An optical encoder's circuit board has to stand over the end of a motor, square to the shaft and on its axis. Heights count from the motor's end face. There a 39 mm register, 1.25 high, gives the centre, and three M2 threads lie on a 45 mm circle at 90, 210 and 330°. The board's underside is at 10.3. It takes M2 screws at 30, 150 and 270° and 2 mm dowels at 180 and 300°, all on the same 45 mm circle. A 33 mm glass disc turns between 8 and 9, and a cover with a 53 mm bore closes over everything. For phasing, the board must turn at least 3° either way about the axis and then be locked. It runs at up to 90 °C; 30,000 a year.

The board needs a centre, a height and an adjustable angle. A ring with posts gives all three in one piece, and at 30,000 a year it is die-cast in A380.

The ring is 3 mm thick and 51 mm outside, 1 mm clear of the cover all round. Its bore is finished to 39.04, so it turns on the register with 0.04 mm of play. Three slots with end centres 3 mm apart let it turn by 1.5 / 22.5, about 3.8° each way, before the screws lock it. They are cast, since their fit doesn't matter.

Three posts of 4.4 mm carry the screws, with threads 5.5 deep, and two of 3.8 mm the dowels. They lean by 1.4° to leave the die, and are milled together to 10.3, so the board lies flat. The dowel holes are reamed to 2 H7: they set the sensor's place, and the screws only hold. All posts stay more than 3 mm outside the disc's edge.

The part in OpenSCAD (millimetres):

```openscad
// Encoder base.

$fn = 96;
eps = 0.01;

DRAFT = 1.5;
CORE_DRAFT = 2.5;
STOCK = 0.5;
LEAD_IN = 0.3;
PITCH = 0.4;
BASE_X = 57;
REGISTER_D = 39;
BASE_D = 51;
BASE_T = 3;
BASE_PLAY = 0.04;
POST_PCD = 45;
POST_D = 4.4;
POST_TAP_D = 2;
POST_TAP_L = 5.5;
POST_ANGLES = [30, 150, 270];
SLOT_ANGLES = [90, 210, 330];
SLOT_W = 2.7;
SLOT_L = 3;
DOWEL_ANGLES = [180, 300];
DOWEL_D = 2;
DOWEL_IN = 3;
DOWEL_POST_D = 3.8;
REAM_STOCK = 0.15;
BOARD_X = 67.3;
RING_FN = 360;

POST_H = BOARD_X - BASE_X;
DOWEL_REAM_L = DOWEL_IN + 0.5;
DOWEL_DRILL_L = DOWEL_IN + 1.5;

function lean(length, angle) = length * tan(angle);

module on_pcd(angles) {
    for (angle = angles)
        rotate([0, 0, angle]) translate([POST_PCD / 2, 0, 0]) children();
}

// A blind hole that goes down from the top of a post, with its drill's point
module blind_hole(d, l, drill_d, drill_l) {
    core = drill_d / 2;
    floor_z = POST_H - drill_l;
    rotate_extrude()
        polygon([
            [0, POST_H + eps],
            [0, floor_z - lean(core, 20)],
            [core, floor_z],
            [core, POST_H - l],
            [d / 2, POST_H - l],
            [d / 2, POST_H + eps]
        ]);
}

// A blind tapped hole is drilled two pitches past its thread.
module tapped_hole(d, thread_l) {
    blind_hole(d, thread_l, d - PITCH, thread_l + 2 * PITCH);
}

module post(d) {
    translate([0, 0, BASE_T - eps])
        cylinder(h = POST_H - BASE_T + STOCK + eps,
                 r1 = d / 2 + lean(POST_H - BASE_T, DRAFT), r2 = d / 2);
}

module slot() {
    hull()
        for (y = [-SLOT_L / 2, SLOT_L / 2])
            translate([0, y, -STOCK - eps])
                cylinder(h = BASE_T + STOCK + 2 * eps,
                         r1 = SLOT_W / 2 - lean(BASE_T + STOCK + eps, CORE_DRAFT),
                         r2 = SLOT_W / 2 + lean(eps, CORE_DRAFT));
}

// The encoder base as it leaves the die: a ring with three posts for screws, two for dowels, and three slots for phasing.
module base_casting() {
    bore = REGISTER_D / 2 - STOCK;
    difference() {
        union() {
            rotate_extrude($fn = RING_FN)
                polygon([
                    [bore, -STOCK],
                    [BASE_D / 2, -STOCK],
                    [BASE_D / 2 - lean(BASE_T + STOCK, 2), BASE_T],
                    [bore + 0.2, BASE_T]
                ]);
            on_pcd(POST_ANGLES) post(POST_D);
            on_pcd(DOWEL_ANGLES) post(DOWEL_POST_D);
        }
        on_pcd(SLOT_ANGLES) slot();
    }
}

// The register's bore with its lead-in, the bottom face and the tops of the posts
module turning() {
    bore = (REGISTER_D + BASE_PLAY) / 2;
    rotate_extrude($fn = RING_FN)
        polygon([
            [0, -1],
            [BASE_D, -1],
            [BASE_D, 0],
            [bore + LEAD_IN, 0],
            [bore, LEAD_IN],
            [bore, POST_H],
            [BASE_D, POST_H],
            [BASE_D, POST_H + 1],
            [0, POST_H + 1]
        ]);
}

difference() {
    base_casting();
    turning();
    on_pcd(POST_ANGLES) tapped_hole(POST_TAP_D, POST_TAP_L);
    // Holes 2 H7 for the dowels that locate the board
    on_pcd(DOWEL_ANGLES)
        blind_hole(DOWEL_D, DOWEL_REAM_L, DOWEL_D - REAM_STOCK, DOWEL_DRILL_L);
}
```
